Under a granule hopper, a servo in a greased case swings a gate that lies on the floor over the case. One gear carries the motion up through the floor and keeps grease and granules apart.

Heights are from the floor's underside.

- Floor: 2.66 mm thick, with a plastic bush bored 22.15 mm. The bush's flange is 28 mm wide and hangs down to −3.34.
- Gate: 1.21 mm plate on the floor, its hole 22.2 mm round with flats 18.2 mm apart.
- Pinion: 20 teeth, module 0.8, 32 mm away, between −6.24 and −0.24. Reduction 3:1.
- A 10 mm sleeve spins through the middle at up to 1,300 rpm. A V-ring on it runs against the gear's upper end. A thrust washer lies below at −6.34.
- O-ring available: 19.5 × 1.5 mm.
- 80° of swing, 4 N·m peak.
- 300 a year; fertiliser.

At 3:1 the wheel has 60 teeth on a 48 mm pitch circle. The peak gives 4 / 0.024 = 167 N on a tooth. With a 5.7 mm face that is about 87 MPa, so unhardened stainless 303 will do, and its upper end can stand among fertiliser.

A 22 mm hub rises from the wheel and turns in the bush. Its O-ring groove has a 19.7 mm root, which squeezes the ring by 18 %.

The wheel's top is recessed to 32 mm round the hub, so the bush's flange sits inside it. This saves height and holds the gear down with 0.3 mm of end play: 0.1 mm down to the washer and 0.2 mm up to the flange. Teeth as high as the pinion's 6 mm would leave a gap of 0.24 mm under the floor, enough only if the gear rises squarely. But the pinion pushes at the bush's lower end, so the hub can lean in its play until flange and washer stop it; one side of the rim then rises 0.35 mm, and such teeth would rub. So the wheel's top outside the recess lies 0.3 mm lower than the pinion's. That makes the gap 0.54 mm, of which 0.19 mm is left when the gear leans.

Above the floor the hub has two flats, 18 mm apart, that turn the gate. It ends 0.2 mm above the gate and gives the V-ring a smooth face. A 10.5 mm bore clears the spinning sleeve.

CAD program (build123d, mm):

```python
"""Gate gear. Its hub runs in the floor's bush, carries the O-ring, and drives the gate by two flats. The floor's underside is at z = 116.34"""

import math
from build123d import *

FLOOR_TOP = 119
GATE_T = 1.21
GATE_KEY = (22, 18)
GATE_BUSH_Z = 113
GATE_END_PLAY = 0.2
GATE_RECESS_D = 32
GATE_RING_Z = 117.2
GATE_GROOVE = (19.7, 2)
MODULE = 0.8
GATE_TEETH = (20, 60)
THRUST_WASHER = (10.5, 16, 0.5)
GATE_GEAR_Z = 110.1
GEAR_W = 6
GATE_RIM_DROP = 0.3  # the teeth end so far under the pinion's top, clear of the floor when the gear leans
GATE_HUB_TOP = FLOOR_TOP + GATE_T + 0.2
BASE = (Align.CENTER, Align.CENTER, Align.MIN)
Z = Vector(0, 0, 1)


def polar(r, angle):
    return Vector(r * math.cos(math.radians(angle)), r * math.sin(math.radians(angle)))


def both(*values):
    return [side * value for value in values for side in (-1, 1)]


def at(point, way):
    """A place whose z points along way."""
    return Plane(Vector(point), z_dir=Vector(way)).location


def rod(points, way, d, length, mode=Mode.ADD):
    """A cylinder from a point, or from each of a list, along way."""
    with Locations(*[at(p, way) for p in (points if isinstance(points, list) else [points])]):
        Cylinder(d / 2, length, align=BASE, mode=mode)


def bore(points, way, d, depth):
    rod(points, way, d, depth, Mode.SUBTRACT)


def outline(points, plane=Plane.XY):
    """A sketch through (x, y) or (x, y, corner radius)."""
    corners = [tuple(p)[:2] for p in points]
    area = sum(a[0] * b[1] - b[0] * a[1] for a, b in zip(corners, corners[1:] + corners[:1]))
    with BuildSketch(plane) as sketch:
        Polygon(*(corners if area > 0 else corners[::-1]), align=None)
        for p in points:
            if isinstance(p, tuple) and len(p) == 3:
                fillet(sketch.vertices().sort_by_distance(p[:2])[0], p[2])
    return sketch.sketch


def mirrored(points):
    """The points of one half, and back along the other."""
    return [*points, *[(p[0], -p[1], *p[2:]) for p in points[::-1]]]


def turned(points, mode=Mode.ADD):
    """Revolves the (radius, z) points about Z."""
    revolve(outline(points, Plane.XZ), Axis.Z, mode=mode)


def raise_by(sketch, z0, z1, taper=0, mode=Mode.ADD):
    extrude(sketch.moved(Pos(0, 0, z0)), amount=abs(z1 - z0), dir=Z if z1 > z0 else -Z, taper=taper, mode=mode)


def gear_outline(teeth):
    """Involute spur teeth, 20 degrees, with 0.06 of backlash; a gap lies on +x."""
    pitch_r = MODULE * teeth / 2
    base_r, tip_r, root_r = pitch_r * math.cos(math.radians(20)), pitch_r + MODULE, pitch_r - 1.25 * MODULE
    involute = lambda r: math.degrees(math.tan(math.acos(min(1, base_r / r))) - math.acos(min(1, base_r / r)))
    half = lambda r: 90 / teeth - math.degrees(0.03 / pitch_r) + involute(pitch_r) - involute(r)
    up, down = ([polar(r, 180 / teeth + side * half(r)) for r in (root_r, pitch_r, tip_r)] for side in (-1, 1))
    tooth = [Edge.make_three_point_arc(*up), Edge.make_line(up[-1], down[-1]), Edge.make_three_point_arc(*down[::-1]),
             Edge.make_line(down[0], polar(root_r, 540 / teeth - half(root_r)))]
    return Face(Wire([edge.rotate(Axis.Z, 360 * k / teeth) for k in range(teeth) for edge in tooth]))


def flatted(d, *flats):
    """A round section with flats at these x."""
    with BuildSketch() as sketch:
        Circle(d / 2)
        for x in flats:
            with Locations((x + math.copysign(d / 2, x), 0)):
                Rectangle(d, d, mode=Mode.SUBTRACT)
    return sketch.sketch


(root, width), r = GATE_GROOVE, GATE_KEY[0] / 2
with BuildPart() as gear:
    raise_by(gear_outline(GATE_TEETH[1]), GATE_GEAR_Z, GATE_GEAR_Z + GEAR_W - GATE_RIM_DROP)
    bore((0, 0, GATE_BUSH_Z - GATE_END_PLAY), Z, GATE_RECESS_D, GEAR_W)
    rod((0, 0, GATE_GEAR_Z), Z, GATE_KEY[0], FLOOR_TOP - GATE_GEAR_Z)
    turned([(x, GATE_RING_Z + z) for x, z in mirrored([(root / 2, width / 2), (r, width / 2)])], Mode.SUBTRACT)
    raise_by(flatted(GATE_KEY[0], *both(GATE_KEY[1] / 2)), FLOOR_TOP, GATE_HUB_TOP)
    bore((0, 0, GATE_GEAR_Z), Z, THRUST_WASHER[0], GATE_HUB_TOP)

result = gear.part
```
